A patient hoist has a spring unit that follows the body's bobbing. Two plates slide on a pair of upright rods, with a spring round each rod between them. What's needed is the bearing between plate and rod.

- Rod: 20 mm stainless steel.
- Plate: 15 mm thick, with a 25 mm hole at each rod.
- The spring, 36 mm outside with 5 mm wire, stands on the bearing and presses up to 930 N.
- In a fall, a steel collar on the rod, 25 mm across, meets the same face with up to 1.5 kN at rest.
- Motion: about 25 mm up and down, 100 times a minute, for hours.
- No grease, as it hangs beside a rope and electronics.
- Both plates use it: 240 a year.

Dry sliding on stainless steel points to acetal, and a flanged bush turned from bar does both jobs, guiding and seating the spring.

The 25.04 mm body is pressed into the plate, and the bore is 20.1 mm. With its flange the bush is 40 mm long, twice the rod's diameter, so that a plate pushed off centre doesn't cock and jam; it stands out 21 mm beyond the plate.

The flange is 38 mm across and 4 mm thick. It lies between spring and plate, so the spring itself holds the bush in. Under the spring the pressure is about 2 MPa. The stop collar presses on a narrower ring, about 11 MPa at rest; the shock of a real fall has to be tested.

CAD program (CadQuery, mm):

```python
"""Guide bush."""

import cadquery as cq

GUIDE_ROD_D = 20
BUSH_D, BUSH_L, BUSH_FLANGE, BUSH_FLANGE_T = 25, 36, 38, 4

bore, seat = GUIDE_ROD_D + 0.1, BUSH_D + 0.04

result = (
    cq.Workplane("XY", origin=(0, 0, -BUSH_FLANGE_T))
    .circle(BUSH_FLANGE / 2)
    .extrude(BUSH_FLANGE_T)
    .faces("<Z")
    .edges()
    .chamfer(0.5)
    .faces(">Z")
    .workplane()
    .circle(seat / 2)
    .extrude(BUSH_L)
    .faces(">Z")
    .edges()
    .chamfer(0.8)
    .faces(">Z")
    .workplane()
    .hole(bore)
    .faces(">Z")
    .edges(cq.selectors.RadiusNthSelector(0))
    .chamfer(0.5)
)
```
